Four joints of a robot arm need a zero reference that a fitter can see. On one side of each joint is a round mark: a drilled dot, 2 mm across, or at one joint the 5.5 mm head of a screw. I need the pointer for the other side.

It lies on a flat pad of at least 20.5 × 10 mm with two M3 threads, 10 mm apart along the pad's length and centred on it. The mark comes opposite the middle of one long edge. The encoder settles the exact angle, so reading to within 1 mm is enough. At one joint a gripper sweeps past about 4 mm above the pad, and screw heads count towards that. A low M3 head is 1.65 mm high and 5.7 mm across.

The surroundings are oily and dusty, and the pointer must stay readable for the arm's life. We need 2,400 a year, all the same.

A flat plate with a notch does the job. I laser-cut it from 1.5 mm stainless 304 and tumble it to take off the burr. It needs no paint that could fill the notch or chip.

Plate and low screw head together stand 1.5 + 1.65 = 3.15 mm high, under the 4 mm limit. The outline is 20 × 8 mm, so it stays inside the smallest pad.

The notch is a V in the middle of one long edge, 3 mm wide at the mouth and 2 mm deep. A 2 mm dot or a 5.5 mm screw head can be centred on it by eye to within 1 mm. Two 3.4 mm holes, 10 mm apart, take the M3 screws. Their heads end 2.15 mm from the centre line, and the notch ends at 1.5, so it stays in view. The outer corners are rounded by 1 mm.

The model, in CadQuery:

```python
"""Index plate. Its notch meets a mark on the next link at the zero of an axis."""

import cadquery as cq

CLEAR = {3: 3.4, 4: 4.5, 5: 5.5, 6: 6.6, 8: 9}


def both_x(points):
    return [(side * x, y) for x, y in points for side in (1, -1)]


INDEX_L, INDEX_W, INDEX_T, INDEX_HOLES = 20, 8, 1.5, both_x([(5, 0)])
INDEX_NOTCH = [(1.5, INDEX_W / 2), (0, INDEX_W / 2 - 2), (-1.5, INDEX_W / 2)]

notch = cq.Workplane("XY").polyline(INDEX_NOTCH).close().extrude(INDEX_T)

result = (
    cq.Workplane("XY")
    .box(INDEX_L, INDEX_W, INDEX_T, centered=(True, True, False))
    .edges("|Z")
    .fillet(1)
    .cut(notch)
    .cut(cq.Workplane("XY").pushPoints(INDEX_HOLES).circle(CLEAR[3] / 2).extrude(INDEX_T))
)
```
